This panel closes the right side of a slide stainer, which has a low front part and a tall tower behind. Positions are in mm from the frame's lower rear corner, as forward, up.

It lies flat against three parts with M4 threads:
- chassis: (100, 18), (500, 18), (13, 160), (13, 265);
- deck: (200, 119), (540, 119);
- tower front: (129, 170), (129, 280).

The frame is 570 long. The deck's top is at 128, and the tower is 140 deep and 303 high. Above the deck a 3 mm thick visor, which lifts with the hood, lies in the panel's own plane. Its lower edge is at 131 and its rear edge at 143. The hood's rim is at 306.

A drain hose leaves at (202, 19) through a grommet 21 across that stands 2 proud of the chassis.

The panel carries no load but a leaning hand, and is wiped with 70% ethanol. The whole instrument should stay under 75 kg empty. Build rate: 250 a year.

Mass decides the material here. In aluminium 5052 the panel weighs about 0.8 kg; in steel of the same thickness it would be 2.3 kg, and the instrument has a limit to keep.

The sheet is 3.04 mm thick, so its outer face lies flush with the 3 mm visor. It follows the frame's stepped outline and leaves 3 mm to the visor below and behind, so that the two do not rub when the hood lifts.

The eight screws go into three separate parts, whose positions add up their own errors. The holes are therefore 5 mm for M4, which gives 0.5 mm of play all round.

A 23 mm hole goes round the drain grommet with 1 mm to spare. The grommet's 2 mm rim disappears in the panel's thickness.

The panel is flat, so laser cutting needs no tool. Both sides' edges are chamfered before powder coating.

The part in build123d (millimetres):

```python
"""Right panel."""

from build123d import *

RIGHT = Rot(0, 90, 0)


def both(v):
    return -v, v


AT = 3.04  # aluminium panels and discs
SW, SD, SH = 412, 570, 303
TOWER, DECK, CY = 140, 128, 345  # depth of the tower, height of the deck, the carousels' axis
CHASSIS_EARS, DECK_EARS, FASCIA_EARS = ((100, 18), (500, 18), (13, 160), (13, 265)), ((200, 119), (540, 119)), ((129, 170), (129, 280))
TUB_FLOOR = 32
DRAIN = Pos(100, -143, TUB_FLOOR)
DRAIN_EXIT = Pos(SW / 2, CY + DRAIN.position.Y, 19) * RIGHT


def prism(axis, points, start, end, radii=()):
    """An outline drawn along x (y, z), y (x, z) or z (x, y); radii: pairs of corner and radius."""
    plane = {"x": Plane.YZ.offset(start), "y": Plane.XZ.offset(-end), "z": Plane.XY.offset(start)}[axis]
    with BuildPart() as body:
        with BuildSketch(plane) as outline:
            Polygon(*points, align=None)
            for corner, radius in radii:
                fillet(outline.vertices().sort_by_distance((*corner, 0))[0], radius)
        extrude(amount=end - start, dir=plane.z_dir)
    return body.part


def holes(places, d, depth=6):
    with Locations(places):
        Cylinder(d / 2, 2 * depth, mode=Mode.SUBTRACT)


def side_panel():
    add(prism("x", [(0, 0), (SD, 0), (SD, DECK), (TOWER, DECK), (TOWER, SH), (0, SH)], *both(AT / 2), [((SD, 0), 4), ((TOWER, DECK), 2)]))
    holes([Pos(0, y, z) * RIGHT for y, z in CHASSIS_EARS + DECK_EARS + FASCIA_EARS], 5)


with BuildPart() as piece:
    side_panel()
    holes(Pos(-SW / 2, 0, 0) * DRAIN_EXIT, 23)

result = piece.part
```
